On the right side of a small outdoor robot, one upright piece carries two suspension arms and the end of a cross tube that holds the shocks. Heights count from the frame's underside. The frame offers M5 holes at 9.5 and 200.5 mm, in the middle of two 19 mm rails and 19 mm behind the plane that the arms bear on. In that plane, 16.5 mm outboard of the frame's side, M6 bolts run fore and aft: the arms' at 56 and 96 mm, each with a bearing foot 19 mm across, and the cross tube's at 181.5 mm. When the wheel pulls its hardest, 111 N acts 253 mm outboard of the arm bolts and twists the post about its length with 28 N m, and bends it fore and aft with 40 N m. The post should twist less than 1°. One is made a year.

Two faces at right angles are wanted, one flat on the frame and one across it for the pivots. Extruded 6063-T6 angle has both, and only needs sawing and drilling.

Twist sets the wall. With 31.75 mm legs and a 6.35 mm wall the torsion constant is 57.15 × 6.35³ / 3 = 4880 mm⁴. Held at the two frame screws, with half of the 28 N m at each arm bolt, the post turns by about 0.46°. A 3.2 mm wall would turn by about 3.4°. Bending adds 40 000 / 1480 = 27 MPa.

The legs are wide enough for the 19 mm feet, which end 5.7 mm short of the edge. The post is 210 mm long, from the underside of the lower rail to the top of the upper one, so it bears on the full height of both. Holes are 5.5 mm for the frame screws and 6.6 mm for the pivot bolts.

The part in FreeCAD (millimetres):

```python
"""Right post, drawn lying down: x is the height above the frame's underside, y runs rearward from the plane that the arms bear on, z outboard from the frame's side."""

import FreeCAD as App
import Part
from FreeCAD import Vector

CLEAR = {3: 3.4, 4: 4.5, 5: 5.5, 6: 6.6, 8: 9}  # clearance holes by thread
TUBE = 19.05
HALF = TUBE / 2
ANGLE = 31.75
POST_WALL = 6.35
FRAME_W = 229
Z_BASE = 280
Y_SIDE = FRAME_W / 2
Z_LOW = Z_BASE + HALF
Z_MID = 480.5
PLATE_H = Z_MID + HALF - Z_BASE
Z_TOWER = Z_MID - TUBE
ARM_PITCH = 40
Y_PIVOT, Z_PIVOT = 131, 376
POST_SCREW = 19  # from an angle's heel to its frame screws
Y = Vector(0, 1, 0)
Z = Vector(0, 0, 1)
POST_FRAME_HOLES = [(z - Z_BASE, POST_SCREW, CLEAR[5]) for z in (Z_LOW, Z_MID)]
POST_ARM_HOLES = [(z - Z_BASE, Y_PIVOT - Y_SIDE, CLEAR[6]) for z in (Z_PIVOT - ARM_PITCH, Z_PIVOT, Z_TOWER)]


def angle_blank(length, legs):
    w, h, wall = legs
    points = [(0, 0), (w, 0), (w, wall), (wall, wall), (wall, h), (0, h), (0, 0)]
    profile = Part.makePolygon([Vector(0, y, z) for y, z in points])
    return Part.Face(profile).extrude(Vector(length, 0, 0))


blank = angle_blank(PLATE_H, (ANGLE, ANGLE, POST_WALL))
holes = [Part.makeCylinder(d / 2, POST_WALL, Vector(x, y, 0), Z) for x, y, d in POST_FRAME_HOLES]
holes += [Part.makeCylinder(d / 2, POST_WALL, Vector(x, 0, z), Y) for x, z, d in POST_ARM_HOLES]

result = blank.cut(holes)
Part.show(result)
```
